Gas arrives at a line of surface-mounted components through a welded tube and must turn up into the first one. Design the part that does this. Datum: x = 0 is 15.25 mm before the component's centre, z = 0 is the deck.

1. The tube is 6 x 0.8 mm, with its axis at z = 9.5 and its end at x = -10.25. The welding head needs 6 mm of straight end.
2. The component's underside is at z = 15 and its inlet at x = 15.25. Its C-seal needs a recess 7.4 mm wide and 0.6 mm deep, open to test helium.
3. Two of its M4 screws come down at x = 4.35, y = ±10.9, and reach 5 mm in.
4. The next block starts at x = 19.4. Neighbouring lines start at y = ±16.25.
5. Pressure runs from vacuum to 10 bar.
6. The 2.5 mm steel deck can be tapped. Welding may leave the part 0.2 mm out of place.
7. Make 4,500 a year.

The inlet port lies well past the screws and close to the next block, so the part is a short body with a tongue. The body runs from x = -4.25 to 11.1. The tongue continues to 18.85, which leaves 0.55 mm to the next block. At 10 mm wide it keeps 1.3 mm on each side of the seal recess, and it stands on the deck at full height.

I mill it from 316L bar with its weld stub in one piece, which saves a joint. The stub is 6 mm in diameter and 6 mm long. A 4.4 mm bore from its end matches the tube and runs to the port, where a 4.6 mm hole drops to meet it. Both holes are straight and open, so they can be polished and rinsed.

Two M3 screws at x = 0, y = ±6.5 hold it down, with at least 1.8 mm of metal between their head recesses and the bore. The 3.4 mm holes take up the weld's error.

The model, in build123d:

```python
"""Inlet block."""

from math import radians, tan
from build123d import *

PITCH = 30.5
BASE = 28.5
BOLT = 10.9
PORT = 7.75
BORE = 4.6
SEAL_D = 7.4
SEAL_DEEP = 0.6
CLOSE_M3 = 3.2
CLEAR_M3 = 3.4
CORE_M4 = 3.3
TAP_DEEP = 7
CORE_DEEP = 9.5
POINT = tan(radians(31))  # a drill's point, per mm of radius
PILOT, VEE_D, VEE_Z = 2, 3, 3  # slanted passages, and the height at which they meet
BLOCK_H = 15
BLOCK_CORNER = 0.5
MOUNT_Y = 6.5
MOUNT_SINK = 6
MOUNT_DEEP = 3.5
LAND, LEAK_W, LEAK_DEEP = 3.6, 3, 0.4  # from a port to the end of its block, and the leak-test groove there
TONGUE_W, TONGUE_R = 10, 5.5  # carries the centre port across the gap between two blocks
CENTRE = PITCH / 2  # from the middle of a block to a centre port, then to a side port, screws and ends
NEAR = CENTRE - PORT
INNER = CENTRE - BOLT
END, BACK = NEAR + LAND, 4.25
TUBE_D, TUBE_WALL, TUBE_Z, STUB = 6, 0.8, 9.5, 6
CUBE, LEG = 8, PITCH / 2
SHORT_LEG = CUBE / 2 + STUB
TUBE_BORE = TUBE_D - 2 * TUBE_WALL
STUB_END = CENTRE + BACK + STUB  # from a station to the weld on its end block
TURN_OFF = STUB_END + LEG  # and to the middle of a fitting there
HEADER_X = TURN_OFF - 1.5 * PITCH
HEADER_END = PITCH - SHORT_LEG
BLIND = dict(ends=(-BACK, END), ports=(NEAR,), bolts=[(INNER, BOLT)])
WELD = dict(BLIND, stub=BACK + STUB)
INLET = dict(WELD, ports=(CENTRE,))
STAND = (Align.CENTER, Align.CENTER, Align.MIN)
CUT = Mode.SUBTRACT


def drilled(at, along, d, depth):
    with Locations(Plane(at, z_dir=along)):
        Cylinder(d / 2, depth, align=STAND, mode=CUT)
        with Locations((0, 0, depth)):
            Cone(d / 2, 0, d / 2 * POINT, align=STAND, mode=CUT)


def tapped_m4(at, along):
    drilled(at, along, CORE_M4, CORE_DEEP)
    with Locations(Plane(at, z_dir=along)):
        Cylinder(2, TAP_DEEP, align=STAND, mode=CUT)


def slant(start, end):
    """A slanted hole between two points (x, z): at, along, d, depth."""
    way = Vector(end[0] - start[0], 0, end[1] - start[1])
    return (start[0], 0, start[1]), tuple(way.normalized()), VEE_D, way.length + 0.3


def vee(xs, z=BLOCK_H - SEAL_DEEP, low=VEE_Z):
    """Two slanted holes that meet between two ports."""
    return [slant((x, z), (sum(xs) / 2, low)) for x in xs]


def block(ends, ports, bolts, mount=0, stub=None, header=False):
    """Its screws place it within 0.1, or 0.2 if it is part of a welded line; the two seals of a component allow 0.4."""
    with BuildPart() as body:
        with BuildSketch() as plan:
            with Locations((sum(ends) / 2, 0)):
                Rectangle(ends[1] - ends[0], BASE)
            chamfer(plan.vertices(), BLOCK_CORNER)
            if CENTRE in ports:  # the tongue stands on the deck, which the next block's screws hold up under it
                Rectangle(CENTRE + LAND, TONGUE_W, align=(Align.MIN, Align.CENTER))
                fillet(plan.vertices().sort_by_distance((END, 0))[:2], TONGUE_R)
        extrude(amount=BLOCK_H)
        with Locations((mount, -MOUNT_Y, BLOCK_H), (mount, MOUNT_Y, BLOCK_H)):
            CounterBoreHole((CLEAR_M3 if stub or header else CLOSE_M3) / 2, MOUNT_SINK / 2, MOUNT_DEEP)
        for x, y in bolts:
            for side in (-1, 1):
                tapped_m4((x, side * y, BLOCK_H), (0, 0, -1))
        if stub:
            with Locations(Plane((0, 0, TUBE_Z), z_dir=(-1, 0, 0))):
                Cylinder(TUBE_D / 2, stub, align=STAND)
            drilled((-stub, 0, TUBE_Z), (1, 0, 0), TUBE_BORE, stub + ports[0])
        for x in ports:
            with Locations((x, 0, BLOCK_H)):
                Hole(SEAL_D / 2, SEAL_DEEP)
                Box(SEAL_D, LEAK_W, LEAK_DEEP, align=(Align.MIN if x > 0 else Align.MAX, Align.CENTER, Align.MAX), mode=CUT)
            drilled((x, 0, BLOCK_H), (0, 0, -1), BORE, BLOCK_H - TUBE_Z + PILOT if stub else PILOT)
        if header:
            with Locations((HEADER_X, 0, TUBE_Z)):
                with GridLocations(0, HEADER_END + BASE / 2, 1, 2):
                    Cylinder(TUBE_D / 2, HEADER_END - BASE / 2, rotation=(90, 0, 0))
                Cylinder(TUBE_BORE / 2, 2 * HEADER_END, rotation=(90, 0, 0), mode=CUT)
        if len(ports) == 2:
            for hole in vee(ports):
                drilled(*hole)
    return body.part


result = block(**INLET)
```
